Rain and dust must not enter the wiring bay of a site device through the joint under its curved cover. The cover is taken off for wiring, perhaps several times, and the seal should stay with it.

All radii are about the device's axis, angles are from straight down, and lengths run from its middle.

- Cover: inner radius 30 mm, from 58.8 to 118.4 mm.
- Seat: radius 28.6 mm, from 58.5 to 118.4 mm, with an opening from 63.8 to 113.2 mm and to 59.5° each side.
- The cover's edges lie at about 84° each side.
- Hard stops fix the gap between cover and seat.
- Four cover screws stand inside the opening and seal themselves.
- Closing force must stay low, because the cover is thin plastic.
- IP55 is asked; 80,000 pieces a year.

The gap is 30 − 28.6 = 1.4 mm, and the thin cover allows only a soft seal. Closed-cell foam 2 mm thick is squeezed by 30% there. It takes little force and, unlike open foam, does not soak up water.

The seal is one closed frame, so it has no joints to leak. It is die-cut flat from self-adhesive sheet and laid into the cover's curve, where it stays when the cover comes off. A moulded rubber frame would need its own tool and press harder on the cover.

The frame runs from 59.5 to 117.7 mm. Its end strips are 4 mm wide and lie wholly on the seat beside the opening. The side strips lie between 62° and 71°, about 4.7 mm wide, clear of both the opening and the cover's edge. The screws stay inside the frame.

The part in CadQuery (millimetres):

```python
"""Cover seal."""

import cadquery as cq

R = 32
HALF = 120
LIP = 1.3
PLAY = 0.3
BAY_X = 58.5
COVER_T = 2
BACK_END = HALF - LIP - PLAY
GASKET_T, GASKET_W, GASKET_ANGLES = 2, 4, (62, 71)
GASKET_X = (BAY_X + 1, BACK_END - 0.7)

radius = R - COVER_T


def sector(inset, angle):
    """Curved slab about the X axis, reaching angle to each side of -Z."""
    return (
        cq.Workplane("XY")
        .moveTo(GASKET_X[0] + inset, radius - GASKET_T - inset)
        .rect(GASKET_X[1] - GASKET_X[0] - 2 * inset, GASKET_T + 2 * inset, centered=False)
        .revolve(2 * angle, (0, 0, 0), (1, 0, 0))
        .rotate((0, 0, 0), (1, 0, 0), -90 - angle)
    )


seal = sector(0, GASKET_ANGLES[1]).cut(sector(GASKET_W, GASKET_ANGLES[0]))

result = seal
```
